At the left of a tote conveyor's discharge end, this plate carries the drive pulley, snub roller and motor struts, and joins bed to leg; 300 a year, indoors. Positions are (mm tailward of the bed's end, mm above its middle height): 41.3 mm pulley shaft, dropped in from above, with M12 bearing bolts on a 92 mm square (−213, −17); M8 jack bolts (−131, 3 and −37); 17.46 mm hexagon snub axle, sliding 6 mm each way (−97, −89); M10 keeper bolt (−42, −89); M6 guard bolts (−130 and −82, −130); M10 pan bolts (−20, 0), shared with the drive coupling, an angle bolted to the bed's end, and (−57, 35); and, 22.2 mm outside the inner face, M10 bolts to bed (76.2 and 228.6, −54), leg (−279.4 and −127, −160) and struts (−38.1 and 266.7, −160), and a 13 mm cable grommet (279.4, −54). The belt pulls the bearing tailward with 1.14 kN; goods bend the bed joint with 218 N m.

One L-shaped plate ties bearing, leg, motor struts and bed together, so their positions come from a single laser cut. It is 3.04 mm S235 with 41.3 mm flanges folded outward.

The upright part is 214 mm high. A ledge 106 mm high reaches 305 mm under the bed, far enough for both bed bolts and the rear strut. If the ledge carried all 218 N m and the belt's 1.14 kN alone, its weakest section, about 6,400 mm³ beside the inside corner, would see 56 MPa: the pull acts 108 mm above that section's centroid, which adds 123 N m and 3 MPa of plain compression. S235 yields at 235 MPa. A round 10 mm relief keeps that corner from starting a crack.

A notch 44.5 mm wide, open at the top, lets the 41.3 mm shaft drop in with the plate in place. It interrupts the upper flange.

The snub axle's slot, 18.3 mm high, guides the hexagon by its flats and lets it slide for tracking. A 19 mm hole in the ledge clears the cable's grommet by 3 mm. Three holes in the lower flange are spare.

CAD program (CadQuery, mm):

```python
"""Left drive plate."""

import math
import cadquery as cq

INCH = 25.4
GAUGE = 3.04  # 11 gauge
BEND = 2 * GAUGE  # outside radius
RELIEF = 1.5  # a bend stops this far short of a corner
HOLE_M6 = 6.6
HOLE_M8 = 9
HOLE_M10 = 11
BED_L = 120 * INCH
CHANNEL_H = 108
TOP_V, BOTTOM_V = CHANNEL_H / 2, -CHANNEL_H / 2
FLANGE_W = 1.625 * INCH
BOLT_OUT = 0.875 * INCH  # the line of the holes in all flanges
AXLE_V = 35
HEX_PLAY = 0.4  # above and below the snub axle's hexagon in its slot
LEDGE_BOLTS = (3 * INCH, 9 * INCH)  # from each end of the bed
SPARE_HOLES = (11 * INCH, 42.75 * INCH, 45 * INCH, 51 * INCH)
COUPLING_EYE = 22
COUPLING_BOLT_V = 24
CARRIER_D = 48.3
SNUB_HEXAGON = 11 / 16 * INCH
BELT_V = AXLE_V + CARRIER_D / 2  # underside of the top run
PULLEY_D = 6 * INCH
PULLEY_V = BELT_V - PULLEY_D / 2
DRIVE_Y = -213
SNUB_Y, SNUB_V = -97, -89
END_L = 12 * INCH
SOLE_V = -160  # underside of the end plates
LOW_HOLE_V = -129
DRIVE_NOTCH, DRIVE_NOTCH_SET = 1.75 * INCH, 6  # the notch is set toward the end
DRIVE_TOP_HOLE_Y = -3 * INCH
LEDGE_RELIEF = 10  # round, so that no crack starts in the drive plate's inside corner
STRUT_Y = (-1.5 * INCH, 10.5 * INCH)
DRIVE_SPARE_HOLES = (1.5 * INCH, 4.5 * INCH, 7.5 * INCH)
DRIVE_WEB_HOLE = (-190, -120)
DRIVE_PAN_BOLTS = ((-20, 0), (-57, AXLE_V))  # the first also holds the drive coupling
UCF_BOLTS = 92
UCF_HOLE = 14
JACK_BOLTS = 40
JACK_Y = -131
SNUB_SLOT = 12
KEEPER_REACH = 55
TROUGH_BOLTS = ((-130, -130), (-82, -130))
SUPPORT_Y = (-8 * INCH, 66 * INCH, BED_L + 8 * INCH)
SUPPORT_BOLTS = 6 * INCH
PASS_AT, PASS_HOLE = SPARE_HOLES[0], 19  # the stop cable passes a spare hole at each end of the left channel; the ledge under it clears the grommet


def flange(start, end, height, t=GAUGE, past=(0, 0)):
    """A bend and its leg. The web lies on z = 0 to the left of the edge from start to end; stood upright, the leg rises to height, and it runs past the bend's two ends."""
    start, end = cq.Vector(*start, 0), cq.Vector(*end, 0)
    along, length = (end - start).normalized(), (end - start).Length
    section = cq.Plane(origin=end, xDir=along.cross(cq.Vector(0, 0, 1)), normal=along * -1)
    s = math.sqrt(0.5)
    bend = (
        cq.Workplane(section)
        .moveTo(0, 0)
        .threePointArc((2 * t * s, 2 * t * (1 - s)), (2 * t, 2 * t))
        .lineTo(t, 2 * t)
        .threePointArc((t * s, t * (2 - s)), (0, t))
        .close()
        .extrude(length)
    )
    leg = (
        cq.Workplane(section)
        .workplane(offset=-past[1])
        .moveTo(t, 2 * t)
        .rect(t, height - 2 * t, centered=False)
        .extrude(length + sum(past))
    )
    return bend.union(leg)


def flange_holes(along, v, d=HOLE_M10):
    """Bolt holes in a frame flange whose outer face lies at height v."""
    return (
        cq.Workplane("XZ", origin=(0, v, 0))
        .pushPoints([(y, BOLT_OUT) for y in along])
        .circle(d / 2)
        .extrude(BEND, both=True)
    )


def end_holes(y, heights, d=HOLE_M10):
    """Bolt holes in an end flange whose outer face lies at y."""
    return (
        cq.Workplane("YZ", origin=(y, 0, 0))
        .pushPoints([(v, BOLT_OUT) for v in heights])
        .circle(d / 2)
        .extrude(BEND, both=True)
    )


def either_side(middle, apart):
    return (middle - apart / 2, middle + apart / 2)


def drive_plate():
    """L-shaped: its ledge reaches under the bed and carries the motor base. The pulley drops in through the notch."""
    end, top, ledge, sole = BEND - END_L, TOP_V - BEND, BOTTOM_V - BEND, SOLE_V + BEND
    notch = either_side(DRIVE_Y - DRIVE_NOTCH_SET, DRIVE_NOTCH)
    web = (
        cq.Workplane("XY")
        .polyline([
            (end + RELIEF, sole), (END_L, sole), (END_L, ledge), (0, ledge),
            (0, top), (end + RELIEF, top), (end, top - RELIEF), (end, sole + RELIEF),
        ])
        .close()
        .extrude(GAUGE)
    )
    web = web.moveTo(LEDGE_RELIEF / 2, ledge).circle(LEDGE_RELIEF / 2).cutBlind(GAUGE)
    web = web.moveTo(notch[0], PULLEY_V).rect(DRIVE_NOTCH, TOP_V - PULLEY_V, centered=False).cutBlind(GAUGE)
    web = web.moveTo(DRIVE_Y, PULLEY_V).circle(DRIVE_NOTCH / 2 + DRIVE_NOTCH_SET).cutBlind(GAUGE)
    ucf_bolts = [(y, v) for y in either_side(DRIVE_Y, UCF_BOLTS) for v in either_side(PULLEY_V, UCF_BOLTS)]
    web = web.pushPoints(ucf_bolts).circle(UCF_HOLE / 2).cutBlind(GAUGE)  # UCF 207 frame
    web = (
        web.pushPoints([*DRIVE_PAN_BOLTS, DRIVE_WEB_HOLE, (SNUB_Y + KEEPER_REACH, SNUB_V)])
        .circle(HOLE_M10 / 2)
        .cutBlind(GAUGE)
    )
    web = web.pushPoints(TROUGH_BOLTS).circle(HOLE_M6 / 2).cutBlind(GAUGE)
    web = web.pushPoints([(JACK_Y, v) for v in either_side(PULLEY_V, JACK_BOLTS)]).circle(HOLE_M8 / 2).cutBlind(GAUGE)
    slot_h = SNUB_HEXAGON + 2 * HEX_PLAY
    web = web.moveTo(SNUB_Y, SNUB_V).slot2D(SNUB_SLOT + SNUB_HEXAGON / 2 + slot_h, slot_h).cutBlind(GAUGE)
    return (
        web
        .union(flange((end + RELIEF, sole), (END_L, sole), FLANGE_W))
        .union(flange((END_L, ledge), (LEDGE_RELIEF, ledge), FLANGE_W))
        .union(flange((0, top), (notch[1], top), FLANGE_W))
        .union(flange((notch[0], top), (end + RELIEF, top), FLANGE_W, past=(0, BEND + RELIEF)))
        .union(flange((end, top - RELIEF), (end, sole + RELIEF), FLANGE_W, past=(GAUGE + 1, GAUGE + 1)))
        .cut(flange_holes([*either_side(SUPPORT_Y[0], SUPPORT_BOLTS), *STRUT_Y, *DRIVE_SPARE_HOLES], SOLE_V))
        .cut(flange_holes(LEDGE_BOLTS, BOTTOM_V))
        .cut(flange_holes([DRIVE_TOP_HOLE_Y], TOP_V))
        .cut(end_holes(-END_L, (COUPLING_BOLT_V, -COUPLING_BOLT_V, LOW_HOLE_V)))
        .cut(end_holes(-END_L, [0], COUPLING_EYE))
    )


def cable_pass(y):
    """The hole in a ledge under the side channel's grommet."""
    return flange_holes([y], BOTTOM_V, PASS_HOLE)


result = drive_plate().cut(cable_pass(PASS_AT))  # for the stop cable
```
